Design the upright wall between the battery bay and a front caster in a welded robot frame. It ties the floor plate to the bridge plate above, and guides the battery's flank.

Datum: x forward from the drive axle, y from the centreline, z from the ground.
- Floor plate: top at z 31, 6 mm thick. Bridge plate: underside at z 134, 6 mm thick. Both have slots of 30.5 x 6.5 mm at x 225 and 350, centred on y 111. The bridge's edge lies at y 108, so its slots are open toward the battery.
- Cross wall behind: face at x 192. Front wall: inner face at x 385.
- Battery: flank at y 105, with a 3 mm felt strip between it and you.
- The caster's well in the floor starts at y 119, and the caster sweeps outward from y 125.

When a dead robot is jacked up, the bridge pulls upward on this wall with about 1.0 kN. All neighbours are mild steel, and the frame is painted after welding. We build 200 robots a year with two walls each.

The wall has to fill a space 193 mm long and 103 mm high, and stand between y 108 and the caster's well at 119. A flat plate of 6 mm S235 does that: it occupies y 108 to 114, meets the felt strip, and leaves 5 mm to the well and 11 mm to the caster. It also suits the 6.5 mm slots and welds to its neighbours.

Strength is no issue. The 1.0 kN pull passes through two tabs of 30 x 6 mm, which is under 3 MPa.

What matters is location. Two tabs on the lower edge and two on the upper stand in the slots, so floor, wall and bridge find their places along x without a jig for each. Across, the floor's closed slots hold the wall's foot, but the bridge's open ones let its top lean toward the battery. So clamp the wall's inner face flush with the bridge's edge at y 108 before tacking, and grind the upper plug welds flush there. The tabs are 5 mm high in 6 mm plates, so they end below the surface and leave room for a plug weld.

The whole outline is one laser cut, with no bend and no machining. There are no windows, so the battery has an unbroken wall beside it.

CAD program (CadQuery, mm):

```python
"""Front rib."""

import cadquery as cq

BODY_X = 388
WALL_T = 3
INNER_X = BODY_X - WALL_T
FLOOR_Z, FRAME_T = 25, 6
FLOOR_TOP = FLOOR_Z + FRAME_T
BULKHEAD_X = 186
TAB_L = 30
TAB_H = 5
RIB_TABS = (225, 350)
BRIDGE_Z = 134


def make_web(start, end, top, tabs, top_tabs=()):
    """An upright plate with tabs that stand in the slots of the floor and of what lies on it; it lies flat, with y its height over the floor."""
    height = top - FLOOR_TOP
    plate = cq.Workplane("XY", origin=(start, 0, 0)).box(
        end - start, height, FRAME_T, centered=(False, False, True)
    )
    tab_boxes = (
        cq.Workplane("XY")
        .pushPoints([(x, 0) for x in tabs] + [(x, height) for x in top_tabs])
        .box(TAB_L, 2 * TAB_H, FRAME_T)
    )
    return plate.union(tab_boxes)


result = make_web(BULKHEAD_X + FRAME_T, INNER_X, BRIDGE_Z, RIB_TABS, RIB_TABS)
```
